Between the open end of an extruded vacuum block and its flat end plate, this part keeps a vacuum of 0.6 bar in, and it must also let the block's three chambers share that vacuum, since upright webs 2.2 mm thick part them along the whole length. The block's end is 120 x 43 mm with an outer skin of 2.2 mm, and four M4 screws at ±54 and ±15 mm from its middle pull the plate on. Oil mist from the compressed air may reach it; a year's production takes 480.

Oil mist rules out natural rubber, so this is NBR sheet, 1.5 mm thick. Laser cutting needs no tool, and a change of outline costs nothing.

The outline follows the block's end. One window of 94 x 30 mm spans both webs, so air can pass over their ends from chamber to chamber. With the rubber squeezed to 1.2 mm, that leaves 1.2 x 30 = 36 mm² over each web.

Above and below the window the land is 6.5 mm wide, which covers the 2.2 mm skin with plenty over for a gasket laid on crooked. At the sides it is 13 mm, because the screws pass there. Their 4.5 mm holes keep nearly 5 mm of rubber toward the window and almost 4 mm toward the edge.

CAD program (build123d, mm):

```python
"""End gasket."""

from build123d import *

CLEAR = {3: 3.4, 4: 4.5, 5: 5.5, 6: 6.6, 8: 9, 10: 11, 12: 13.5, 16: 17.5}
BLOCK_W = 120
BLOCK_H = 43
CUP_LAND = 6.5
BLOCK_PORTS = [(x, z) for x in (-54, 54) for z in (-15, 15)]
END_GASKET = 1.5
LOW = (Align.CENTER, Align.CENTER, Align.MIN)


def section(points, plane=Plane.XZ):
    """A closed outline through (u, v) or (u, v, corner radius)."""
    with BuildSketch() as sketch:
        Polygon(*[p[:2] for p in points], align=None)
        for p in points:
            if len(p) > 2:
                fillet(sketch.vertices().sort_by_distance(p[:2])[0], p[2])
    face = sketch.face()
    return plane * (face if face.normal_at().Z > 0 else -face)


def rounds(points, d, z0, z1, plane=Plane.XY, mode=Mode.ADD):
    """Cylinders at points of a plane, from z0 to z1 along its normal."""
    with Locations(*[plane.location * Pos(u, v, min(z0, z1)) for u, v in points]):
        Cylinder(d / 2, abs(z1 - z0), align=LOW, mode=mode)


def holes(points, d, z0, z1, plane=Plane.XY):
    rounds(points, d, z0, z1, plane, Mode.SUBTRACT)


def slab(width, length, radius, z0, z1, at=(0, 0), plane=Plane.XY, mode=Mode.ADD):
    """A rectangle with round corners, from z0 to z1."""
    corners = [(at[0] + i * width / 2, at[1] + k * length / 2, radius) for i, k in ((-1, -1), (1, -1), (1, 1), (-1, 1))]
    extrude(section(corners, plane.offset(min(z0, z1))), abs(z1 - z0), mode=mode)


with BuildPart() as gasket:
    slab(BLOCK_W, BLOCK_H, 3, 0, END_GASKET)
    slab(BLOCK_W - 26, BLOCK_H - 2 * CUP_LAND, 3, 0, END_GASKET, mode=Mode.SUBTRACT)
    holes(BLOCK_PORTS, CLEAR[4], 0, END_GASKET)

result = gasket.part
```
